- Seals a plastic radiator tank to its aluminium header.
- It lies in a groove that runs round the header. The groove's outer wall measures 678 x 42.5 inside, with corner radius 10.5.
- The floor is 5 wide between the walls, with 1.5 radii at its edges. The inner wall leans away by 30°.
- The tank's flat foot comes down to 2.0 above the floor and stays there. It is clamped along a line 2.3 in from the outer wall.
- The ring must keep its place in the groove while the tank is pressed on.
- Water-glycol at up to 120 °C and 145 kPa inside; cold starts at -30 °C.
- Needed: 60,000 a year, two a radiator.

Hot glycol and a long life under squeeze point to EPDM. The ring is compression moulded in one endless piece, since a joint in the cord would be a likely leak.

Its section is 3.4 wide and 2.7 high with well-rounded corners. Closing to 2.0 squeezes it by 0.7 / 2.7 = 26%. Its area is about 7.8 mm² against roughly 10 mm² in the closed groove, so the rubber has room to spread.

The clamping line is 2.3 from the outer wall, and the section is centred on it. To hold it there, 18 small nibs stand out to the outer wall: eight along each long side and one at each end. They sit at half height, away from both sealing faces. The mould parts at the same height, so flash stays off those faces too.

CAD program (FreeCAD, mm):

```python
"""Gasket. As moulded: its nibs place it in the groove, and the tank's foot squeezes it to a height of 2.0."""

import FreeCAD as App
import Part
from FreeCAD import Vector

HEADER_L = 682
HEADER_W, HEADER_R = 46.5, 12.5
PLATE = 2
TAB_REACH = 4.3
GASKET_W = 3.4
GASKET_H = 2.7
NIB, NIB_PITCH, NIBS = 2, 80, 8  # keep the gasket on the line where the foot is clamped
GASKET_IN = TAB_REACH


def outline(inset):
    """The header's outline, drawn in by inset."""
    length, width = HEADER_L - 2 * inset, HEADER_W - 2 * inset
    block = Part.makeBox(length, width, GASKET_H, Vector(-length / 2, -width / 2, 0))
    corners = [e for e in block.Edges if e.BoundBox.ZLength > GASKET_H / 2]
    return block.makeFillet(HEADER_R - inset, corners)


nib_in = PLATE + NIB / 2
inner = outline(GASKET_IN + GASKET_W / 2)
gasket = outline(GASKET_IN - GASKET_W / 2).cut(inner)
rims = [e for e in gasket.Edges if e.BoundBox.ZLength < GASKET_H / 2]
gasket = gasket.makeFillet(GASKET_H / 2 - 0.1, rims)

nib_z = GASKET_H / 2 - NIB / 4
nibs = []
for i in range(NIBS):
    x = (i - (NIBS - 1) / 2) * NIB_PITCH
    for y in (-HEADER_W / 2 + nib_in, HEADER_W / 2 - nib_in):
        nibs.append(Part.makeCylinder(NIB / 2, NIB / 2, Vector(x, y, nib_z)))

end_nib = Part.makeCylinder(NIB / 2, NIB / 2, Vector(-HEADER_L / 2 + nib_in, 0, nib_z))
end_nibs = [end_nib, end_nib.rotated(Vector(0, 0, 0), Vector(0, 0, 1), 180)]

result = gasket.multiFuse(nibs + end_nibs)
Part.show(result)
```
